Under a recliner, a tug on the supply cable must not part a plug from the adapter's socket; a user locks and frees the joint by hand. Plug and socket are each 9 mm thick and 12.4 mm across, and each has a round trunnion, 4.2 mm in diameter, on both narrow sides. The plug's trunnions stand out 2.6 mm. When mated, the two pairs are 13.5 mm apart. The part stays on the plug, also while unplugged, and has to go on after the plug has been moulded. 200,000 a year.

It hinges on the plug's trunnions and swings over the socket's, so no loose piece can get lost. Unfilled PA6 is tough enough to be sprung open over the trunnions, and one moulding does it all.

Two cheeks, 1.6 mm thick and 12.8 mm apart, are joined by a web along the back that clears the plug by 0.2 mm. The plug's trunnions turn in 4.4 mm holes and stand 0.8 mm out of the cheeks.

For the socket's trunnions, each cheek has a slot 4.4 mm wide that follows the 13.5 mm swing. A cable pull therefore acts square to the swing and can't open the clip. A nub of 1.2 mm radius in each slot bites 0.35 mm behind the trunnion and snaps over it by hand. The slot runs on past the seat, which frees the outer finger to flex as it snaps.

The model, in CadQuery:

```python
"""Plug clip. Swings shut over the adapter's socket, whose trunnions snap into the two notches."""

import math
import cadquery as cq

CORE_DRAFT = 0.6
PLUG_H = 12.4
TRUNNION_D = 4.2
CLIP_R = 5.2
CLIP_L = 18.5
CLIP_T = 1.6
CLIP_WEB = 4.7
CLIP_WEB_FROM = 3.5
CLIP_NOTCH = 13.5
CLIP_NUB_R, CLIP_BITE = 1.2, 0.35  # the nub on the outer finger snaps over a trunnion


def tan(angle):
    return math.tan(math.radians(angle))


def polar(r, angle, centre=(0, 0)):
    return centre[0] + r * math.cos(math.radians(angle)), centre[1] + r * math.sin(math.radians(angle))


CLIP_HALF = PLUG_H / 2 + 0.2  # inner faces of the cheeks


def clip_room():
    """Between the cheeks, as far as the web."""
    lean, back = (CLIP_WEB + CLIP_R + 1) * tan(CORE_DRAFT), CLIP_WEB + CLIP_T + 1
    room = (
        cq.Workplane("YZ", origin=(-CLIP_R - 1, 0, 0))
        .polyline([
            (CLIP_WEB, -CLIP_HALF),
            (CLIP_WEB, CLIP_HALF),
            (-CLIP_R - 1, CLIP_HALF + lean),
            (-CLIP_R - 1, -CLIP_HALF - lean),
        ])
        .close()
        .extrude(CLIP_R + CLIP_L + 2)
        .edges("|X")
        .edges(">Y")
        .fillet(0.6)
    )
    length = 2 * CLIP_R + 1
    return room.union(
        cq.Workplane("XY")
        .box(length, 2 * back, 2 * CLIP_HALF)
        .translate((CLIP_WEB_FROM - length / 2, 0, 0))
    )


back, mouth, seated = CLIP_WEB + CLIP_T, -CLIP_R + 1.3, TRUNNION_D / 2 + CLIP_NUB_R
nub = CLIP_NOTCH + seated - CLIP_BITE
behind = math.degrees(math.acos((nub ** 2 + CLIP_NOTCH ** 2 - seated ** 2) / (2 * nub * CLIP_NOTCH)))

# the arm's inner end lies within the round end, so that their drafted sides meet
inner = 0.02
side = cq.Wire.makePolygon(
    [
        cq.Vector(inner * CLIP_L, -CLIP_R + inner * (mouth + CLIP_R)),
        cq.Vector(CLIP_L, mouth),
        cq.Vector(CLIP_L - 1.5, back),
        cq.Vector(CLIP_WEB_FROM, back),
        cq.Vector(-CLIP_WEB_FROM / 2, CLIP_R - (back - CLIP_R) / 2),
    ],
    close=True,
)
side = side.fillet2D(0.6, [v for v in side.Vertices() if v.Center().x > CLIP_L / 2])

clip = (
    cq.Workplane("XY")
    .circle(CLIP_R)
    .extrude(CLIP_HALF + CLIP_T, taper=CORE_DRAFT)
    .union(cq.Workplane("XY").add(side).toPending().extrude(CLIP_HALF + CLIP_T, taper=CORE_DRAFT))
    .mirror("XY", union=True)
)

# rounds the back
clip = clip.intersect(
    cq.Workplane("XY")
    .box(2 * (CLIP_L + 1), back + 0.1 + 2 * CLIP_R, 2 * (CLIP_HALF + CLIP_T + 0.1))
    .edges("|X")
    .fillet(CLIP_T + 0.8)
    .translate((0, (back + 0.1 - 2 * CLIP_R) / 2, 0))
)
clip = clip.cut(clip_room())

# follows the swing, and runs on past the seat to free the finger
slot_r, start, end = TRUNNION_D / 2 + 0.1, -30, 5
middle = (start + end) / 2
notch = (
    cq.Workplane("XY")
    .moveTo(*polar(CLIP_NOTCH + slot_r, start))
    .threePointArc(polar(CLIP_NOTCH + slot_r, middle), polar(CLIP_NOTCH + slot_r, end))
    .threePointArc(polar(slot_r, end + 90, polar(CLIP_NOTCH, end)), polar(CLIP_NOTCH - slot_r, end))
    .threePointArc(polar(CLIP_NOTCH - slot_r, middle), polar(CLIP_NOTCH - slot_r, start))
    .threePointArc(polar(slot_r, start - 90, polar(CLIP_NOTCH, start)), polar(CLIP_NOTCH + slot_r, start))
    .close()
    .extrude(PLUG_H, both=True)
)
# lies against the trunnion when shut
notch = notch.cut(
    cq.Workplane("XY").moveTo(*polar(nub, -behind)).circle(CLIP_NUB_R).extrude(PLUG_H + 1, both=True)
)
trunnion = cq.Workplane("XY").circle(TRUNNION_D / 2 + 0.1).extrude(PLUG_H, both=True)

result = clip.cut(notch).cut(trunnion)
```
